The front console of a bearing heater is a sheet cover that lifts off for service. Its flat deck ends in a plain, unfolded edge against the housing behind. This part supports that edge.

Datum: the middle of the core and the top of the heater's base; y runs rearwards.

- Housing front: 1.5 mm stainless, 420 mm wide, flat face at y = −55, lower edge at 100 mm height.
- Console deck: underside at 113.5 mm, rear edge at y = −55.3. It rests loose, and comes on and off vertically.
- Console sides: inner faces 417 mm apart. They pass the ends of this part as the console moves.
- Load: a person leaning on the deck's edge, 400 N downwards over a hand's width of 100 mm.
- Dry workshop.
- One per heater, 400 a year.

A loose sheet edge needs a shelf under it, fixed to the part that stays. An angle does that with one bend. I make it from 1.5 mm 304, lasered and folded, so that it welds to housing sheet of the same kind and thickness.

The upright flange is 13.5 mm high. It fills the housing's front from its lower edge at 100 mm to the deck's underside at 113.5 mm, so nothing hangs below the housing.

The shelf reaches 12 mm forward. The bend's rounding takes 3 mm of that, which leaves 9 mm flat under the deck. If the deck sags and bears on the shelf's front edge, the lever is 10.5 mm: 400 × 10.5 / (100 × 1.5² / 6) = 112 N/mm², which 304 bears.

At 410 mm long it leaves 3.5 mm at each end for the console's sides to pass. It has no holes, since the deck only rests on it.

CAD program (build123d, mm):

```python
"""Deck ledge. Runs along the core housing and carries the console's rear edge. Origin: on its heel."""

from build123d import *

WIDTH = 420
BEND_R = 1.5
SHEET = 1.5
DECK_H = 115
APRON_H = 100
RIB_L = WIDTH - 10
LEDGE_W = 12


def other_face(line, thickness):
    """The corners of a folded sheet's second face; the metal lies to the right of the line."""
    ways = [(Vector(b) - Vector(a)).normalized() for a, b in zip(line, line[1:])]
    rights = [Vector(way.Y, -way.X) for way in ways]
    points = [Vector(p) + (a + b) * thickness / (1 + a.dot(b)) for p, a, b in zip(line, rights[:1] + rights, rights + rights[-1:])]
    return [(p.X, p.Y) for p in points]


def folded(line, thickness, radius=BEND_R):
    """The section of a folded sheet with its bends; the metal lies to the right of the line."""
    other = other_face(line, thickness)
    with BuildSketch(mode=Mode.PRIVATE) as section:
        Polygon(*other, *line[::-1], align=None)
        for k in range(1, len(line) - 1):
            turn = (Vector(line[k]) - Vector(line[k - 1])).cross(Vector(line[k + 1]) - Vector(line[k])).Z
            outer, inner = (line[k], other[k]) if turn < 0 else (other[k], line[k])
            fillet(section.vertices().sort_by_distance((*inner, 0))[0], radius)
            fillet(section.vertices().sort_by_distance((*outer, 0))[0], radius + thickness)
    return section.sketch


with BuildPart() as ledge:
    extrude(Plane.YZ * folded([(-LEDGE_W, 0), (0, 0), (0, APRON_H + SHEET - DECK_H)], SHEET), RIB_L / 2, both=True)

result = ledge.part
```
